If the limit switch fails, something solid must stop a tilting cradle just past level. That is this part.

Measure x to the rear and z up from the tilt axis, y from the machine's middle. A hardened block on the cradle comes down from above. It is 50 mm wide, from y = 215.5 to 265.5, and its lower outer edge is at x = 390, z = -7 when level. It should land after about 0.7 degrees. A gear sector of 355 mm radius swings past in front.

The only structure near is the inner face of a 12.7 mm wall at y = 305. A stalled motor puts 6,200 Nm on the axis, so the block presses with 16 kN.

200 a year, indoors.

The stop is a short cantilever from the wall. The load acts at the block's middle, y = 240.5, which is 64.5 mm from the weld: 16,000 x 64.5 = 1.03 kNm.

A bar 30 mm wide and 50 mm high takes that at 1.03 kNm / 12,500 mm3 = 83 MPa. A 30 mm square bar would reach 229 MPa, practically the yield point of S235. So flat bar stands on edge, sawn to length, with no machining.

The length is 91 mm, which brings its end to y = 214, just past the block's inner edge, so the block lands over its full width.

Welded with its middle at x = 377, the bar covers x = 362 to 392. That leaves 7 mm to the passing sector and still catches the block's edge at 390. Its top is set at z = -12, and the 5 mm drop at 390 mm radius is the 0.7 degrees.

The model, in build123d:

```python
"""Level stop.

Here x runs along the bar from the wall toward the machine's middle, y to the rear and z up.
The origin is the middle of the welded end: x = 377, y = 305, z = -37 as the brief measures.
"""

from build123d import *

LEVEL_STOP_W = 30
LEVEL_STOP_H = 50
LEVEL_STOP_L = 91


def block(x0, x1, y0, y1, z0, z1, r=0, along=Axis.Z, mode=Mode.ADD):
    """A box between these faces; r rounds its edges along one axis."""
    solid = Solid.make_box(x1 - x0, y1 - y0, z1 - z0, Plane(origin=(x0, y0, z0)))
    add(solid.fillet(r, solid.edges().filter_by(along)) if r else solid, mode=mode)


with BuildPart() as stop:
    block(0, LEVEL_STOP_L, -LEVEL_STOP_W / 2, LEVEL_STOP_W / 2, -LEVEL_STOP_H / 2, LEVEL_STOP_H / 2)

result = stop.part
```
